This disc joins the left knee drive of a walking exoskeleton to the shank; 100 are needed a year. Heights count outward from the bevel wheel's face, positions from the knee axis, leg straight. The wheel has eight M5 threads at 50 mm radius, the first 22.5 degrees from forward. An 80 mm bearing ring, face at +1.5, is clamped through a 0.2 mm shim. Inside it a bearing cap 62 mm across, fixed to the housing, reaches to height -2.5 and must stay clear of the disc. A felt ring runs at radius 70 to 72.5, and a 9 mm magnet post stands on the axis, foot at -4.7, on an M4 screw. The housing's stop lug, 14 degrees wide, from radius 63 outward and height 1.3 to 10.5, stands 99 degrees from forward through up; the knee must stop at -2 and 105 degrees. The shank bar, 37.6 mm wide, starts 90 mm down at height -10. Three M6 screws (±11, 108 down; 0, 131) hold it and a cuff arm at height 0; two 6 mm dowels (±14, 124) fix the arm. Loads: 120 N m about the axis, 90 sideways.

The disc is milled from 7075 plate, 146 mm across and 12 mm thick, with a tab 48 mm wide running down to the shank bar.

**Stops.** Two 14 degree lugs stand at 99 - 14 - 2 = 83 and 99 + 14 + 105 = 218 degrees, so the housing's lug meets one at each end of the travel.

**Bearing clamp.** A pilot 1.34 mm high plus the 0.2 mm shim makes 1.54, against the 1.5 mm to the ring. The ring is nipped by 0.04 mm before the disc meets the wheel.

**Shank.** The bar lies in a channel 37.7 mm wide and 2 mm deep, whose sides help to carry the knee's torque. At the upper pair of screw holes, 34.8 mm of width and 10 mm of thickness remain: 90,000 / 580 + 120,000 / 3,170 = 193 MPa with both loads at once, under half of yield.

Five blind holes of 22 mm lighten the disc between the wheel's screws.

The part in build123d (millimetres):

```python
"""Knee disc left.

Origin on the knee axis, 32 mm outward from the bevel wheel's face: height 0 is z = -32. y up, z outward.
It is drawn as the right disc, x forward, and mirrored at the end, so in the result x points to the rear.
"""

import functools
import math
from build123d import *

KNEE_RANGE = (-2, 105)
DISC_R = 73
MOTOR_TILT = 9  # degrees that the housing's stop lug stands behind upright
INNER_R = 6.5  # inside corners of the shank bar's channel
ROLLER = (50, 80, 13)  # crossed roller bearing: bore, outside, width
ROLLER_LOW = -30.5
ROLLER_SHIM, ROLLER_NIP = (70, 80, 0.2), 0.04  # picked from 0.1 to 0.35 to suit the width of the bearing's outer ring
LUG_R, LUG_ARC, LUG_TOP = (63, 68.5), 14, -22.5  # hard stops: a lug in the housing, between two on the output disc
OUTPUT_TOP, OUTPUT_LOW = -32, -44  # faces of the output disc
RECESS_Z = -35.2
CUFF_DOWEL_SEAT = 5.98
RELIEF_AT, RELIEF_D = 55.5, 22  # lightening holes in an output disc
TUBE_WALL = 3
PLAY = 0.2  # a side, of whatever slides in a tube
TAB_W, TAB_END, TAB_SEAT = 48, 143, OUTPUT_LOW + 2
TAB_HOLES = [(-11, -108), (11, -108), (0, -131)]
TAB_DOWELS = [(-14, -124), (14, -124)]
LINK_W = 44
BAR_W = LINK_W - 2 * (TUBE_WALL + PLAY)
BAR_TOP = 90
CLEARANCE = {2: 2.4, 2.5: 2.9, 3: 3.4, 4: 4.5, 5: 5.5, 6: 6.6, 8: 9}
CAP_HEAD = {2: 3.8, 2.5: 4.5, 3: 5.5, 4: 7, 5: 8.5, 6: 10}


def polar(r, degrees):
    return (r * math.cos(math.radians(degrees)), r * math.sin(math.radians(degrees)))


def circle_of(r, count, start=0):
    return [polar(r, start + 360 * k / count) for k in range(count)]


WHEEL_HOLES = circle_of(50, 8, 22.5)
OVER = Rot(0, 180, 0)


def level(z):
    return Plane.XY.offset(z)


def on_top(z, spots):
    return [Pos(x, y, z) for x, y in spots]


def underneath(z, spots):
    return [Pos(x, y, z) * OVER for x, y in spots]


def round_body(profile):
    """A solid of revolution about z from (radius, z) corners."""
    return Solid.revolve(Face(Wire.make_polygon([(r, 0, z) for r, z in profile])), 360, Axis.Z)


def turn(*profile):
    add(round_body(profile))


def bore(places, *steps):
    """Stepped holes down from the places; a step is (diameter, depth)."""
    tool = round_body([(0, 0), *[(d / 2, -depth) for d, depth in steps], *([(0, -steps[-1][1])] if steps[-1][0] else [])])
    add([tool.moved(place) for place in places], mode=Mode.SUBTRACT)


def drill(places, d, depth):
    bore(places, (d, 0), (d, depth))


def counterbore(places, d, sunk, depth):
    bore(places, (CAP_HEAD[d] + 1, 0), (CAP_HEAD[d] + 1, sunk), (CLEARANCE[d], sunk), (CLEARANCE[d], depth))


def countersink(places, d, depth):
    bore(places, (2.24 * d, 0), (CLEARANCE[d], (2.24 * d - CLEARANCE[d]) / 2), (CLEARANCE[d], depth))


def span(x0, x1, y0, y1, r=0, mode=Mode.ADD, at=Location()):
    """A rectangle by its sides, in the open sketch."""
    with Locations(at * Pos((x0 + x1) / 2, (y0 + y1) / 2)):
        RectangleRounded(x1 - x0, y1 - y0, r, mode=mode) if r else Rectangle(x1 - x0, y1 - y0, mode=mode)


def sector(r0, r1, middle, arc, mode=Mode.ADD):
    inner, outer = (Edge.make_three_point_arc(*[polar(r, middle + k * arc / 2) for k in (-1, 0, 1)]) for r in (r0, r1))
    add(Face(Wire([outer, Edge.make_line(outer @ 1, inner @ 1), inner, Edge.make_line(inner @ 0, outer @ 0)])), mode=mode)


def corners(sketch, inside=None):
    """The sharp corners of a sketch: all, or only the inside or outside ones."""
    found = []
    for face in sketch.faces():
        for vertex in face.vertices():
            at = Vector(vertex)
            ways = [edge % end * (1 - 2 * end) for edge in face.edges() for end in (0, 1) if (edge @ end - at).length < 1e-4]
            between = ways[0] + ways[-1]
            if between.length > 0.05 and inside != face.is_inside(at + between.normalized() * 0.05):
                found.append(vertex)
    return found


def lug_angles(low, high):
    """Where the two lugs stand on an output disc that turns from low to high against its housing."""
    return [90 + MOTOR_TILT - LUG_ARC - high, 90 + MOTOR_TILT + LUG_ARC - low]


KNEE_LUGS = lug_angles(-KNEE_RANGE[1], -KNEE_RANGE[0])
PILOT_TOP = ROLLER_LOW + ROLLER_NIP - ROLLER_SHIM[2]  # its shim meets the bearing before the disc meets the wheel


def output_face(lugs, reliefs):
    """What an output disc has toward the drive: the pilot that clamps the bearing, screws, magnet seat and stop lugs."""
    pilot = ROLLER[1] / 2 - 0.02
    turn((0, OUTPUT_TOP), (pilot, OUTPUT_TOP), (pilot, PILOT_TOP - 0.3), (pilot - 0.3, PILOT_TOP), (0, PILOT_TOP))
    drill(on_top(PILOT_TOP, [(0, 0)]), 68, PILOT_TOP - RECESS_Z)
    drill(on_top(RECESS_Z, [(0, 0)]), 9, 1.5)
    countersink(underneath(OUTPUT_LOW, [(0, 0)]), 4, 9)
    counterbore(underneath(OUTPUT_LOW, WHEEL_HOLES), 5, 5.5, OUTPUT_TOP - OUTPUT_LOW)
    drill(on_top(OUTPUT_TOP, [polar(RELIEF_AT, a) for a in reliefs]), RELIEF_D, 9)
    with BuildSketch(level(OUTPUT_TOP)) as stops:
        for angle in lugs:
            sector(*LUG_R, angle, LUG_ARC)
        fillet([v for v in corners(stops) if math.hypot(v.X, v.Y) > LUG_R[0] + 1], 2.5)
    extrude(stops.sketch, LUG_TOP - OUTPUT_TOP)


@functools.cache
def make_knee_disc_right():
    with BuildPart() as disc:
        with BuildSketch(level(OUTPUT_LOW)) as plan:
            Circle(DISC_R)
            span(-TAB_W / 2, TAB_W / 2, -TAB_END, 0, 5)
            fillet(corners(plan, inside=True), 12)
        extrude(amount=OUTPUT_TOP - OUTPUT_LOW)
        output_face(KNEE_LUGS, (0, 45, 135, 180, 315))
        with BuildSketch(level(OUTPUT_LOW)):  # the shank bar lies in a channel, whose sides take the knee's torque
            span(-BAR_W / 2 - 0.05, BAR_W / 2 + 0.05, -TAB_END - 10, 5 - BAR_TOP, INNER_R)
        extrude(amount=TAB_SEAT - OUTPUT_LOW, mode=Mode.SUBTRACT)
        drill(on_top(OUTPUT_TOP, TAB_HOLES), CLEARANCE[6], OUTPUT_TOP - OUTPUT_LOW)
        drill(on_top(OUTPUT_TOP, TAB_DOWELS), CUFF_DOWEL_SEAT, OUTPUT_TOP - OUTPUT_LOW)
    return disc.part


part = make_knee_disc_right()

with BuildPart() as other:
    add(part.mirror(Plane.YZ))

result = other.part
```
